- Holds one end of a thin steel dust strip on a linear module; one at each end, 400 a year.
- The strip is 40 wide and 0.15 thick, thinned to 0.1 over the outer 4.5 on each side. It has no holes, and must be free to be shifted and clamped again.
- It lies on an aluminium seat, 59 wide and 9 deep, flat over the middle 52 and rounded at both sides, with two M3 threads at ±23.5 from the centreline, 5.25 from the seat's inner edge.
- A hood covers the place. It leaves 8.2 along the strip, centred within 0.2 on the threads, and 4.4 above it, screw heads included. From 22.5 off the centreline outward, its roof rounds down at a radius of 7.
- Pull along the strip: up to 20 N. Dry, indoors.

With no holes allowed in the strip, the clamp is a bar across it, screwed down on both sides. Laser-cut sheet is enough, zinc-plated against rust.

The bar is 54 x 7.5 mm. Its 3.4 mm holes begin 21.8 mm from the centreline, 1.8 mm beyond the strip's edge, and leave 1.8 mm to the bar's ends.

Holding 20 N by friction on two faces, at 0.15, takes 20 / 0.3 = 67 N, which two M3 screws give with ease. The bar then bears on the strip's thicker middle, 8 mm inside each screw: 33.5 x 8 = 268 N mm on a section of 4.5 mm³, or 60 MPa. Tightened harder, its ends come to rest on the seat after 0.15 mm, so it can't be bent far.

1.9 mm of thickness plus a button head of 1.65 makes 3.55 mm. The head's flat top reaches about 24.7 mm from the centreline, where the hood's roof has come down by 0.35 to 4.05 mm, so it stays under the hood with 0.5 mm to spare.

The model, in CadQuery:

```python
"""Strip clamp."""

import cadquery as cq

STRIP_CLAMP_L, STRIP_CLAMP_W, STRIP_CLAMP_T, STRIP_SCREW_Y = 54, 7.5, 1.9, 23.5  # the screws pass beside the strip

SIDES = (-1, 1)

clamp = (
    cq.Workplane("XY")
    .rect(STRIP_CLAMP_W, STRIP_CLAMP_L)
    .extrude(STRIP_CLAMP_T)
    .edges("|Z")
    .fillet(1.5)
    .faces(">Z")
    .workplane(origin=(0, 0, STRIP_CLAMP_T))
    .pushPoints([(0, s * STRIP_SCREW_Y) for s in SIDES])
    .hole(3.4)
)

result = clamp
```
